A gearmotor inside a sealed housing with lithium cells drives a pool cleaner's wheel through the wall, and this piece joins motor, housing and wheel frame. The datum is the housing's collar face, z outward. The collar has a 42.2 mm bore, a step 47.2 mm wide and 1.55 mm deep for a static seal, and screw bosses at 29.5 mm radius, at 30°, 150° and 270°. The motor, 37 mm across, has its face at z 0, M3 threads at 15.5 mm radius every 60° from 30°, and a 6 mm shaft. Its screws pass through the wall inside the static seal, so they are sealing screws, with an O-ring under the head. The wheel frame has a 24.3 mm hole from z 7 to 14, which sets the gears' distance; the pinion begins at z 19.3 and pushes sideways with 80 N at z 24. Outside is 3 m of pool water. The yearly number is 60,000.

The shaft overhangs its motor, so it wants a bearing close to the pinion and a seal beyond that, both on the axis that the frame locates. One moulding holds all three in line. It is flame-retardant ABS, since it closes a battery housing.

A 3 mm flange lies on the collar, with three ears for the housing's screws and three holes for the motor's. Behind it a skirt 41.9 mm across enters the bore and carries an O-ring of 2 mm cord, which the step squeezes to 1.55 mm.

In front, a 24 mm nose fits the frame's hole with 0.3 mm of play and ends at z 17.5, clear of the pinion. It holds a 626 bearing from z 3 to 9 and a 6 x 16 x 5 lip seal from 11.5 to 16.5. Their seats, 18.95 and 15.8 mm, are bored after moulding, because draft would spoil a press fit. A small bead keeps the seal in.

CAD program (FreeCAD, mm):

```python
"""Motor mount. Its z runs outward from the cleaner's middle, so the collar's face, z 0 in the brief, lies at z = 128."""

import FreeCAD as App
import Part
from FreeCAD import Vector
from math import cos, radians, sin

CLEAR = {2.2: 2.6, 2.9: 3.4, 3.9: 4.5}
MOUNT_Y, MOUNT_T, MOUNT_SCREW_R, MOUNT_ANGLES, COLLAR_BORE_R, NOSE_R = 128, 3, 29.5, (30, 150, 270), 21, 12
MOTOR_SCREW_R = 15.5
BEARING_IN, BEARING_W, BEARING_SEAT, SEAL_IN = 3, 6, 18.95, 11.5  # 626 bearing, pressed in
SEAL_W, SEAL_SEAT, SEAL_BEAD = 5, 15.8, 15.4  # 6 x 16 x 5 lip seal, pressed in past a bead
UP = Vector(0, 0, 1)


def turned(points):
    """A profile (radius, height) revolved about an upright axis."""
    corners = [Vector(r, 0, z) for r, z in points]
    return Part.Face(Part.makePolygon(corners + corners[:1])).revolve(Vector(0, 0, 0), UP, 360)


def shaft_way(face, seals):
    """The profile through a wall for a motor's shaft: the seat of a 626 bearing, a shoulder, and the straight seat of its lip seals; both are machined."""
    b, s = face + BEARING_IN, face + SEAL_IN
    heel = s + SEAL_W * seals
    return [(0, face), (10, face), (BEARING_SEAT / 2, face + 0.5), (BEARING_SEAT / 2, b + BEARING_W), (6.1, b + BEARING_W), (6, s), (SEAL_SEAT / 2, s),
        (SEAL_SEAT / 2, heel + 0.05), (SEAL_BEAD / 2, heel + 0.05), (SEAL_BEAD / 2, heel + 0.45), (8.3, heel + 1), (0, heel + 1)]


def screw_lug():
    """A round-ended lug along x, from inside the disc out to its screw."""
    inner, outer, r = MOUNT_SCREW_R - 6, MOUNT_SCREW_R, 4
    a, b = Vector(inner, -r, MOUNT_Y), Vector(outer, -r, MOUNT_Y)
    c, d = Vector(outer, r, MOUNT_Y), Vector(inner, r, MOUNT_Y)
    outline = Part.Wire([
        Part.LineSegment(a, b).toShape(),
        Part.Arc(b, Vector(outer + r, 0, MOUNT_Y), c).toShape(),
        Part.LineSegment(c, d).toShape(),
        Part.LineSegment(d, a).toShape(),
    ])
    return Part.Face(outline).extrude(Vector(0, 0, MOUNT_T))


def hole(radius, distance, angle):
    """A hole through the plate, at a distance and angle from the shaft."""
    spot = Vector(distance * cos(radians(angle)), distance * sin(radians(angle)), MOUNT_Y)
    return Part.makeCylinder(radius, MOUNT_T, spot)


MOUNT_SEAL_Z = MOUNT_Y + SEAL_IN


def make_motor_mount():
    s, top = MOUNT_SEAL_Z, MOUNT_Y + MOUNT_T
    plate = Part.makeCylinder(COLLAR_BORE_R + 4.2, MOUNT_T, Vector(0, 0, MOUNT_Y))
    plate.rotate(Vector(0, 0, 0), UP, MOUNT_ANGLES[0])
    lugs = [screw_lug().rotated(Vector(0, 0, 0), UP, angle) for angle in MOUNT_ANGLES]
    mount = plate.multiFuse(lugs).removeSplitter()
    collar = turned([(18.9, MOUNT_Y), (18.95, MOUNT_Y - 4), (COLLAR_BORE_R - 0.6, MOUNT_Y - 4), (COLLAR_BORE_R - 0.1, MOUNT_Y - 3.3), (COLLAR_BORE_R - 0.05, MOUNT_Y)])
    nose = turned([(0, top), (NOSE_R + 0.1, top), (NOSE_R - 0.02, s + 2), (NOSE_R - 1.2, s + 4), (NOSE_R - 1.3, s + 6), (0, s + 6)])
    mount = mount.fuse(collar).fuse(nose).removeSplitter()
    mount = mount.cut(turned(shaft_way(MOUNT_Y, 1)))
    for angle in MOUNT_ANGLES:
        mount = mount.cut(hole(CLEAR[2.9] / 2, MOUNT_SCREW_R, angle))
    for angle in (90, 210, 330):
        mount = mount.cut(hole(1.6, MOTOR_SCREW_R, angle))
    return mount.removeSplitter()


result = make_motor_mount()
Part.show(result)
```
